- The side plate that hangs a robot's shank on its knee. It alone is joined to the knee.
- Datum: knee axis, x down the shank, z outward, mm. The sole is at x = 396, z = 12, and its middle stands 27 mm from this plate's inner face.
- Knee output: a 10 mm spigot, and eight M6 screws on a 32 circle.
- M3 screws to the other shank pieces: a front plate at x = 28, 36, 120, 170, all z = 35, its outer face at z = 38; two rungs at (241, 33), (241, −12); a foot plate at (336, 31), (336, −7).
- Cable clip, M3: (40, 14).
- With the knee fully folded, a motor 30 across stands in this plate's plane at (54, −35).
- Loads: 295 N along the shank, 100 N across the sole, 80 N m at the knee.
- Eight a year; indoors.

The push across the sole governs, because it bends the plate over its thin side. I make it 10 mm thick, in 7075. At the front plate's third screw, x = 120, a window and the hole leave 14.6 mm of width. There the push gives 100 N x 0.276 m = 27.6 N m. The load along the shank stands 32 mm beside the plate's middle and adds 295 N x 0.032 m = 9.4 N m. Together they give 152 MPa, with no help counted from the rest of the shank; 7075-T6 yields at about 500 MPa. Half the thickness would mean four times the stress and eight times the bend.

Along the shank the plate is deep and lightly loaded, so I open it into a truss: three bays, the lower two with 5 mm diagonals, between chords of 8 and 10 mm. Inside corners have a 3.5 mm radius for the cutter.

The top is a 70 mm disc on the knee's output. From it the back edge runs in to z = 0 at x = 70. This taper lets the folded knee pass the motor with several millimetres to spare.

The part in CadQuery (millimetres):

```python
"""Shank far plate. y here is the brief's z, and the thickness runs along z from 0 to 10."""

import math
import cadquery as cq

CLEAR = {3: 3.4, 4: 4.5, 5: 5.5, 6: 6.6}  # ISO 273, medium
BLOCK = 8  # thickness of the foot plate
CORNER = 3.5  # inside corners of milled outlines
KNEE_D, OUT_CIRCLE, OUT_M, OUT_SCREWS = 70, 32, 6, 8  # the knee gear and its output
SPACER_BORE = 10
SHANK_FAR_T = 10  # this plate alone carries the shank's side load to the knee
SHANK_FRONT, CHORD, DIAGONAL = 38, 8, 5
SHANK_BACK = [(70, 0), (135, -4), (255, -21), (340, -12)]
BAYS = [(76, 135), (142, 235), (247, 325)]
FRONT_T = 6
FRONT_SCREWS = (28, 36, 120, 170)
SHANK_CLIP = (40, 14)
RUNGS = [(241, 33), (241, -12)]
FOOT_X, FOOT_Z, FOOT_PLATE_HALF, FOOT_SCREW = 332, 12, 24, 19
KNEE_TOP = (16, SHANK_FRONT)  # where the front edge meets the knee disc's tangent


def polar(r, angle):
    return r * math.cos(math.radians(angle)), r * math.sin(math.radians(angle))


FOOT_SCREWS = [(FOOT_X + BLOCK / 2, FOOT_Z + s * FOOT_SCREW) for s in (-1, 1)]
SHANK_SCREWS = [(x, SHANK_FRONT - FRONT_T / 2) for x in FRONT_SCREWS] + RUNGS + FOOT_SCREWS


def shank_back(x):
    """The inner edge of a walking shank at x."""
    (x0, z0), (x1, z1) = next(pair for pair in zip(SHANK_BACK, SHANK_BACK[1:]) if x <= pair[1][0])
    return z0 + (z1 - z0) * (x - x0) / (x1 - x0)


def shank_outline():
    """The shank together with the disc that lies on the knee gear's output."""
    r = KNEE_D / 2
    # angles at which the straight edges touch the knee disc
    top = math.degrees(math.atan2(KNEE_TOP[1], KNEE_TOP[0]) + math.acos(r / math.hypot(*KNEE_TOP)))
    bottom = 360 - math.degrees(math.acos(r / SHANK_BACK[0][0]))
    end = SHANK_BACK[-1][0]
    foot_corner = (end, FOOT_Z + FOOT_PLATE_HALF)

    wire = (
        cq.Workplane("XY")
        .moveTo(*KNEE_TOP)
        .lineTo(*polar(r, top))
        .threePointArc(polar(r, (top + bottom) / 2), polar(r, bottom))
        .polyline([*SHANK_BACK, foot_corner, (300, SHANK_FRONT)], includeCurrent=True)
        .close()
        .val()
    )
    outline = cq.Sketch().face(wire)
    for (x, y), radius in zip([*SHANK_BACK, foot_corner], (40, 150, 150, 2, 2)):
        outline = outline.vertices(cq.selectors.NearestToPointSelector((x, y, 0))).fillet(radius).reset()
    return outline


def truss_window(start, end, diagonal, t):
    low, high = shank_back(start) + CHORD, SHANK_FRONT - CHORD - 2
    window = (
        cq.Workplane("XY")
        .polyline([(start, low), (end, shank_back(end) + CHORD), (end, high), (start, high)])
        .close()
        .extrude(t)
    )
    if diagonal:
        angle = math.degrees(math.atan2(high - low, end - start))
        brace = (
            cq.Workplane("XY")
            .transformed(offset=(start, low, 0), rotate=(0, 0, angle))
            .moveTo(0.55 * (end - start), 0)
            .rect(1.1 * (end - start) + 6, DIAGONAL)
            .extrude(t)
        )
        window = window.cut(brace)
    return window.edges("|Z").fillet(CORNER)


t = SHANK_FAR_T
plate = cq.Workplane("XY").placeSketch(shank_outline()).extrude(t)
for k, (start, end) in enumerate(BAYS):
    plate = plate.cut(truss_window(start, end, k > 0, t))

result = (
    plate.faces(">Z")
    .workplane(origin=(0, 0, t))
    .pushPoints(SHANK_SCREWS)
    .hole(CLEAR[3])
    .pushPoints([(0, 0)])
    .hole(SPACER_BORE)
    .polarArray(OUT_CIRCLE / 2, 0, 360, OUT_SCREWS)
    .hole(CLEAR[OUT_M])
    .pushPoints([SHANK_CLIP])
    .hole(3)
)
```
